- Job: the base of a controller case on the back of a wall-climbing robot's upright arm. It carries the circuit board.
- Datum: the centre of the mounting face, z = 0 on the arm, y up the arm.
- Arm: flat, at least 64 mm wide, with M4 threads at y = ±32.
- Board: 54 × 110 mm, its underside at z = 10. Four 2.9 mm tapping screws at x = ±22, y = ±50 come through it from above and reach down to z = 2.1.
- Hood: closes on a foam gasket at z = 10. Its outline is 62 × 120 mm with 10 mm corners, and its rim is 2 mm wide.
- Load: board and hood only.
- Environment: water runs down the wall, and condensation must be able to leave.
- Two a year.

Two trays a year cannot pay for a mould, so I print this one from PA12 powder. Floor, wall and screw pillars then come as one piece.

The wall follows the hood's outline and is 2 mm thick, which gives the gasket a full seat. The floor is 2.5 mm. Two 4.5 mm holes take the M4 screws, whose 2.2 mm button heads end at z = 4.7, well below the board.

Four 7 mm pillars rise to z = 10 and carry the board. Their 2.3 mm pilot holes go down to z = 1: deep enough for the screw tips at 2.1, yet still closed toward the arm, so no water comes in there.

A 3 mm weep hole goes through the lower end wall, 0.5 mm above the floor. Condensation runs down to it and out.

CAD program (CadQuery, mm):

```python
"""Controller tray."""

import cadquery as cq

CLEAR = {3: 3.4, 4: 4.5, 5: 5.5}  # clearance holes, ISO 273
PILOT = 2.3  # for 2.9 tapping screws
BOSS_D = 7
CASE_SIZE = (62, 120, 36)
CASE_R = 10
CASE_WALL = 2
CASE_SCREWS = 64
WEEP_D = 3
TRAY_H = 10
TRAY_FLOOR = 2.5
MAIN_BOARD_HOLES = (44, 100)


def grid(dx, dy, x=0, y=0):
    return [(x + i * dx / 2, y + j * dy / 2) for i in (-1, 1) for j in (-1, 1)]


MAIN_SCREWS = grid(*MAIN_BOARD_HOLES)

w, l, _ = CASE_SIZE
pocket = (
    cq.Sketch()
    .rect(w - 2 * CASE_WALL, l - 2 * CASE_WALL)
    .vertices()
    .fillet(CASE_R - CASE_WALL)
)
tray = (
    cq.Workplane("XY")
    .box(w, l, TRAY_H, centered=(True, True, False))
    .edges("|Z")
    .fillet(CASE_R)
    .faces(">Z")
    .workplane(origin=(0, 0, TRAY_H))
    .placeSketch(pocket)
    .cutBlind(-(TRAY_H - TRAY_FLOOR))
    .pushPoints(MAIN_SCREWS)
    .circle(BOSS_D / 2)
    .extrude(-(TRAY_H - 1))
    .pushPoints(MAIN_SCREWS)
    .hole(PILOT, TRAY_H - 1)
    .pushPoints([(0, -CASE_SCREWS / 2), (0, CASE_SCREWS / 2)])
    .hole(CLEAR[4])
)

# weep hole in the lower end
weep = (
    cq.Workplane("XZ", origin=(0, -l / 2, TRAY_FLOOR + WEEP_D / 2 + 0.5))
    .circle(WEEP_D / 2)
    .extrude(2 * CASE_WALL, both=True)
)

result = tray.cut(weep)
```
